- Fixed axle across a pool robot. Two half brushes turn on it, one on each side of the middle.
- All positions count from the robot's middle, the same to both sides.
- Plastic arms hold it at 202 to 208 mm, in bores of 10.2 mm. It is pushed in from one side and must not wander out.
- The brushes' acetal hubs, bored 10.3 mm, run on it at 0.5 to 20.5 and at 169.5 to 201.5 mm.
- A cover's inner face lies at 213.5 mm.
- Set down full of water, the robot puts 34 N on each hub near the middle and 26 N on each outer hub. On each side the two strands of a drive belt add up to 280 N at 185.5 mm, at right angles to that. Sag up to 2 mm is harmless.
- Salt or chlorinated water with grit, no grease.
- Volume: 40,000 a year.

Hubs run directly on this rod in salt water, so it must resist corrosion without a coating that could wear off. I choose bright bar of 316 stainless, 10 mm across and used at its drawn size, then passivated.

Turning is limited to the ends: facing to 423 mm, a 0.6 mm chamfer so that it threads through the hubs, and one groove at each end. The grooves are 8 mm across and 1.05 wide, and start 208.5 mm from the middle. Standard E-clips in them leave 0.5 mm of play beyond each arm. The ends stop 2 mm short of the cover.

The weight bends the middle with about 7.1 N m and the belts add 5.5 N m crosswise. Together that is below 95 MPa, well under the steel's yield of 200 or more. The rod sags about 1.1 mm under the full robot and bows 1.2 mm crosswise, 1.7 mm together, which the brief allows.

CAD program (FreeCAD, mm):

```python
"""Axle."""

import FreeCAD as App
import Part
from FreeCAD import Vector

AXLE_D = 10
AXLE_END = 211.5
CLIP_X, CLIP_GROOVE_D, CLIP_GROOVE_WIDTH = 208.5, 8, 1.05  # DIN 6799 size 8

axle = Part.makeCylinder(AXLE_D / 2, 2 * AXLE_END, Vector(0, 0, -AXLE_END))
axle = axle.makeChamfer(0.6, [e for e in axle.Edges if isinstance(e.Curve, Part.Circle)])

for end in (1, -1):
    base = Vector(0, 0, end * (CLIP_X + CLIP_GROOVE_WIDTH / 2) - CLIP_GROOVE_WIDTH / 2)
    groove = Part.makeCylinder(CLIP_GROOVE_D / 2 + 2, CLIP_GROOVE_WIDTH, base)
    groove = groove.cut(Part.makeCylinder(CLIP_GROOVE_D / 2, CLIP_GROOVE_WIDTH, base))
    axle = axle.cut(groove)

result = axle
Part.show(result)
```
